A soft ring on each face of a fixed piston stops a 36 kg moving mass at 200 mm/s in a 40 mm air cylinder, so 4,000 rings are used a year. Measured from the piston's shoulder, a hub 30 mm across rises 2 mm, with a neck 29 mm across in its lowest 1.1 mm, and the flat moving part must come to rest at 3 mm. On the way down, its weight and air at up to 1 MPa push on with as much as 1,120 N while the ring gives. Air at 0.5 MPa enters inside the hub's circle and must start a lift of 354 N at once from rest, and the ring has to go on and come off without tools.

The ring must absorb ½ × 36 × 0.2² = 0.72 J of motion and, if it gives by its full 1 mm, another 1,120 N × 0.001 m = 1.12 J from the push behind it. It must take these 1.84 J, stroke after stroke, and stretch over the hub, so I mould it in urethane (TPU). It is 3 mm high and stands 1 mm above the hub, which is its travel before metal meets metal. At 38 mm outside it clears the cylinder bore by 1 mm all round.

An inner lip, 29 mm across and 1 mm thick, snaps into the neck and holds the ring without glue or screws.

With an unbroken face, the air at rest would act only on the circle inside the ring, 30.1 mm across at its face: about 713 mm² × 0.5 MPa = 357 N, which leaves 3 N for friction. Four radial notches, 3 mm wide and 0.6 mm deep, let it reach the full bore. The walls, except those of the short lip and the shallow notches, have 2° of draft, and the flat back is the parting face.

The model, in CadQuery:

```python
"""Bumper."""

from math import radians, tan
import cadquery as cq

HUB_D = 30
NECK_D = 29
BUMPER_D, BUMPER_T, BUMPER_LIP, BUMPER_DRAFT = 38, 3, 1, 2
NOTCH_W, NOTCH_DEPTH, NOTCHES = 3, 0.6, 4


slope = tan(radians(BUMPER_DRAFT))
bumper = (
    cq.Workplane("XZ")
    .polyline([
        (NECK_D / 2, 0),
        (BUMPER_D / 2, 0),
        (BUMPER_D / 2 - BUMPER_T * slope, BUMPER_T),
        (HUB_D / 2 + (BUMPER_T - BUMPER_LIP) * slope, BUMPER_T),
        (HUB_D / 2, BUMPER_LIP),
        (NECK_D / 2, BUMPER_LIP),
    ])
    .close()
    .revolve(360, (0, 0), (0, 1))
)

# air passes here at the end of the stroke
notches = (
    cq.Workplane("XY")
    .workplane(offset=BUMPER_T)
    .polarArray((HUB_D + BUMPER_D) / 4, 0, 360, NOTCHES)
    .rect(BUMPER_D - HUB_D, NOTCH_W)
    .extrude(-NOTCH_DEPTH)
)

result = bumper.cut(notches)
```
